Shaft for an AC servo motor, 4,500 rpm, 3,000 a year. Datum: the mounting face. Outside it, a clamping hub of Ø19 k6 × 40 is drawn on by an M6 screw up to a shoulder at the datum.

Depths into the motor, in mm:
- 1.5 to 6.5: seal for Ø20.
- 8.5 to 22.5: 6204 bearing, held both ways, DIN 471 circlip in front.
- 28 to 32 and 96 to 100: brass discs, bore 22, which must grip when hot.
- 32 to 96: sheet packs, bore 22.12, glued, on a 6 × 6 × 63 key centred at 64.
- 102 to 113: 6202 bearing.
- 118 to 134: resolver rotor, bore 9.52, then a 0.8 washer and an M8 × 1 nut, 4 high.
- 141: cover.

Discs, packs and everything behind them go on from the rear.

Loads: 600 N across the hub's middle, 120 N axially, 22.5 Nm.

Every seat must run true to the others, so the shaft is turned from C45 bar and ground between centres, and hardened under the seal.

From a Ø26 collar the diameters fall toward the rear: 22.07, 19, 15, 13, 9.5 and M8. Each part slides over the smaller seats behind its own; the front disc must also pass the whole length of Ø22.07. The collar stops the 6204 on one side and the front disc on the other. Ø22.07 makes the discs 0.07 mm tight and leaves the packs 0.05 mm for glue. The discs go on at 250 °C, which widens their bore by 0.10 mm and so leaves 0.03 mm of play on the way.

The worst section is the circlip groove, Ø19, 28.5 mm from the load: 25 MPa of bending and 17 MPa of torsion, low for C45 even with the notch.

At the datum Ø19 steps up to Ø20. A slender lead-in, only 0.15 mm deep, spares the seal's lip and still leaves a 0.35 mm face for the hub. Grinding reliefs 0.25 mm deep let hub and rings seat fully. The shaft ends 1.5 mm short of the cover.

The part in CadQuery (millimetres):

```python
"""Shaft."""

import math
import cadquery as cq

SEAM = 0.3
SHAFT_TAP = (6, 1, 16, 20)
FRONT_BEARING = (20, 47, 14, 28.6, 29.2, 7.9)
REAR_BEARING = (15, 35, 11, 21.4, 22, 6)
FRONT_BEARING_Z = -8.5
REAR_BEARING_Z = -102
SHAFT_CLIP = (19, 1.2, 1.3)  # DIN 471 for 20
STACK_Z = -32
CORE_SHEET_T = 0.5  # over its varnish
CORE_SHEETS = 128
CORE_L = CORE_SHEETS * CORE_SHEET_T
CORE_END_Z = STACK_Z - CORE_L
DISC_T = 4
CORE_SEAT_D = 22
DISC_PRESS = 0.07  # the brass discs stay tight on a hot rotor
KEY = (6, 6, 63)  # DIN 6885 A
KEYSEAT_DEPTH = 3.5
RESOLVER_L = 16
RESOLVER_Z = -118
RESOLVER_END_Z = RESOLVER_Z - RESOLVER_L
SHAFT_D = 19
SHAFT_L = 40
SHAFT_CHAMFER = 1
SHOULDER_LEAD = (0.15, 0.6)  # a slender lead-in for seal and bearing leaves a face for the hub
FIT_K = 0.01
COLLAR_D = 26
REAR_COLLAR_D = 19
NECK_D = 13
RESOLVER_JOURNAL_D = 9.5
NUT_THREAD = (8, 1)
THREAD_RELIEF = (6.6, 2)
UNDERCUT = (0.25, 1.5)  # depth and width of the grinding reliefs
SHAFT_END_Z = -139.5
SHAFT_CENTRE_D = 8.8
REAR_CENTRE_D = 3


def lean(depth, degrees):
    return depth * math.tan(math.radians(degrees))


KEY_Z = STACK_Z - CORE_L / 2


def turned(points):
    """A solid of revolution about z from (radius, z) corners."""
    return cq.Workplane("XZ").polyline(points).close().revolve(360, (0, 0, 0), (0, 1, 0))


def tapped(d, pitch, thread, depth):
    """A blind tapped hole down from z = 0."""
    core = (d - pitch) / 2
    return turned([(0, 0), (d / 2, 0), (d / 2, -thread), (core, -thread), (core, -depth), (0, -depth - lean(core, 20))])


BORE_CLIP_Z = FRONT_BEARING_Z - FRONT_BEARING[2]
SHAFT_STEPS = [
    (SHAFT_D + FIT_K, 0),
    (FRONT_BEARING[0] + FIT_K, BORE_CLIP_Z),
    (COLLAR_D, STACK_Z + DISC_T),
    (CORE_SEAT_D + DISC_PRESS, CORE_END_Z - DISC_T),
    (REAR_COLLAR_D, REAR_BEARING_Z),
    (REAR_BEARING[0] + FIT_K, REAR_BEARING_Z - REAR_BEARING[2] - 1),
    (NECK_D, RESOLVER_Z),
    (RESOLVER_JOURNAL_D, RESOLVER_END_Z + THREAD_RELIEF[1]),
    (NUT_THREAD[0], SHAFT_END_Z)]
SHAFT_GROOVES = [
    (SHAFT_D - 2 * UNDERCUT[0], UNDERCUT[1], 0),
    (SHAFT_CLIP[0], FRONT_BEARING_Z + SHAFT_CLIP[2], FRONT_BEARING_Z),
    (FRONT_BEARING[0] - 2 * UNDERCUT[0], BORE_CLIP_Z + UNDERCUT[1], BORE_CLIP_Z),
    (CORE_SEAT_D - 2 * UNDERCUT[0], STACK_Z + DISC_T, STACK_Z + DISC_T - UNDERCUT[1]),
    (REAR_BEARING[0] - 2 * UNDERCUT[0], REAR_BEARING_Z, REAR_BEARING_Z - UNDERCUT[1]),
    (RESOLVER_JOURNAL_D - 2 * UNDERCUT[0], RESOLVER_Z, RESOLVER_Z - UNDERCUT[1]),
    (THREAD_RELIEF[0], RESOLVER_END_Z + THREAD_RELIEF[1], RESOLVER_END_Z)]


def shaft_outline():
    """(radius, z) corners from the output end to the resolver's, with a lead-in on every step."""
    corners = [(SHAFT_STEPS[0][0] / 2 - SHAFT_CHAMFER, SHAFT_L), (SHAFT_STEPS[0][0] / 2, SHAFT_L - SHAFT_CHAMFER)]
    for (d, z), (after, _) in zip(SHAFT_STEPS, SHAFT_STEPS[1:]):
        if after > d:
            down, along = SHOULDER_LEAD if z == 0 else (SEAM, SEAM)
            corners += [(d / 2, z), (after / 2 - down, z), (after / 2, z - along)]
        else:
            corners += [(d / 2, z + SEAM), (d / 2 - SEAM, z), (after / 2, z)]
    return [*corners, (NUT_THREAD[0] / 2, SHAFT_END_Z + 0.6), (NUT_THREAD[0] / 2 - 0.6, SHAFT_END_Z)]


shaft = turned([(0, SHAFT_L), *shaft_outline(), (0, SHAFT_END_Z)])
for d, front, rear in SHAFT_GROOVES:
    shaft = shaft.cut(turned([(d / 2, front), (COLLAR_D, front), (COLLAR_D, rear), (d / 2, rear)]))

front_centre = turned([
    (0, SHAFT_L),
    (SHAFT_CENTRE_D / 2, SHAFT_L),
    (0, SHAFT_L - SHAFT_CENTRE_D / 2 / lean(1, 30))])
rear_centre = turned([
    (0, SHAFT_END_Z),
    (REAR_CENTRE_D / 2, SHAFT_END_Z),
    (0, SHAFT_END_Z + REAR_CENTRE_D / 2 / lean(1, 30))])
keyseat = (
    cq.Workplane(cq.Plane((0, CORE_SEAT_D / 2 - KEYSEAT_DEPTH, KEY_Z), xDir=(0, 0, 1), normal=(0, 1, 0)))
    .slot2D(KEY[2], KEY[0])
    .extrude(KEY[1])
)

result = (
    shaft
    .cut(tapped(*SHAFT_TAP).translate((0, 0, SHAFT_L)))
    .cut(front_centre)
    .cut(rear_centre)
    .cut(keyseat)
)
```
